The drone's battery rides on top of the plastic spray tank, and this tray holds it there; 300 a year.

Datum: centre of the tank's top, y to the nose. The pack is 160 mm wide, 205 mm long and 95 mm high, weighs 5.8 kg and is centred at y = 115. Two 25 mm straps go round pack and tray at y = 85 and 186. Stop bars, 60 mm long, lie across at y = 6.2 and 223.8, each held by M4 screws from below at x = ±22.

The tank has M5 inserts at x = ±130, y = 16 and 136. Moulding shrinkage varies their spacing by about 3 mm. Between them its top is sunk 9 mm over a width of 210 mm, so the tray spans that gap. Toward the nose the top ends at y = 175, and the tray and pack reach out past it. Landings reach 2 g, and spilt pesticide gets everywhere. Keep it light.

The tray is a flat bridge over 210 mm, so I rout it from 3 mm phenolic laminate, which resists the chemicals. At 2 g the pack presses with 114 N, about 3.6 N m across the tray. Two windows, 48 × 156 mm, save weight and leave 75 mm of section there, or 66 mm at the stop bars' screw holes: 36 MPa, which the laminate bears.

Ears reach out to the inserts. Between and ahead of them the tray narrows to the pack's 160 mm, so each strap lies in a waist and can't creep along. Beneath the tray, the strap at y = 85 passes through the sunken part of the tank, and the one at y = 186 passes ahead of the tank.

Round holes would miss the inserts on some tanks. The M5 holes are therefore slots with 4 mm of travel, each pointing at the middle of the four screws. The tray fits any tank within the 3 mm and stays centred on it. The stop bars' screws pass plain 4.5 mm holes. The outline's corners are rounded to 8 mm.

CAD program (CadQuery, mm):

```python
"""Battery tray. Each strap lies in a waist, between two ears."""

import math

import cadquery as cq

M4, M5 = 4, 5
CLEAR = {M4: 4.5, M5: 5.5}
TRAY_TRAVEL = 4
TRAY_T, TRAY_HALF, TRAY_FRONT, TRAY_BAR, TRAY_HORN = 3, 144, 0, 50, 10
TRAY_SCREWS = [(x, y) for x in (-130, 130) for y in (16, 136)]
TRAY_WINDOW, TRAY_WINDOWS = (48, 156, 12), [(-38, 122), (38, 122)]
BATTERY = (160, 205, 95)
BATTERY_Y = 115
STOP_SIDE = 9.525
STOP_PITCH = 44
STOP_PLAY = 3
STOP_YS = [BATTERY_Y + s * (BATTERY[1] + STOP_SIDE + STOP_PLAY) / 2 for s in (-1, 1)]
STOP_SCREWS = [(s * STOP_PITCH / 2, y) for y in STOP_YS for s in (-1, 1)]
TRAY_END = round(STOP_YS[1]) + 7


def both_sides(half):
    return half + [(-x, y) for x, y in reversed(half)]


def slot_lines(screws, travel):
    """The ends of each screw's travel, on a line through the middle of the pattern."""
    middle = sum(map(cq.Vector, screws), cq.Vector()) * (1 / len(screws))
    return [[at + (at - middle).normalized() * (s * travel / 2) for s in (-1, 1)] for at in map(cq.Vector, screws)]


def insert_slots(plate, screws, travel):
    """A piece with these slots stays centred on its inserts however much the tank has shrunk, and still bears on them."""
    for inner, outer in slot_lines(screws, travel):
        center, line = (inner + outer) * 0.5, outer - inner
        angle = math.degrees(math.atan2(line.y, line.x))
        plate = plate.moveTo(center.x, center.y).slot2D(travel + CLEAR[M5], CLEAR[M5], angle).cutThruAll()
    return plate


half, (ear_x, ear_y), bar = BATTERY[0] / 2, TRAY_SCREWS[-1], TRAY_FRONT + TRAY_BAR
horn = [(half, TRAY_END - 26), (half + TRAY_HORN, TRAY_END - 16), (half + TRAY_HORN, TRAY_END)]
plan = both_sides([(TRAY_HALF, TRAY_FRONT), (TRAY_HALF, TRAY_FRONT + 30), (half, bar + 8), (half, ear_y - 24), (ear_x + 12, ear_y - 11), (ear_x + 12, ear_y + 11), (half, ear_y + 24), *horn])

part = cq.Workplane("XY").polyline(plan).close().extrude(TRAY_T).edges("|Z").fillet(8)
part = insert_slots(part, TRAY_SCREWS, TRAY_TRAVEL)
part = part.pushPoints(STOP_SCREWS).circle(CLEAR[M4] / 2).cutThruAll()

width, length, radius = TRAY_WINDOW
windows = (
    cq.Workplane("XY")
    .pushPoints(TRAY_WINDOWS)
    .rect(width, length)
    .extrude(TRAY_T)
    .edges("|Z")
    .fillet(radius)
)

result = part.cut(windows)
```
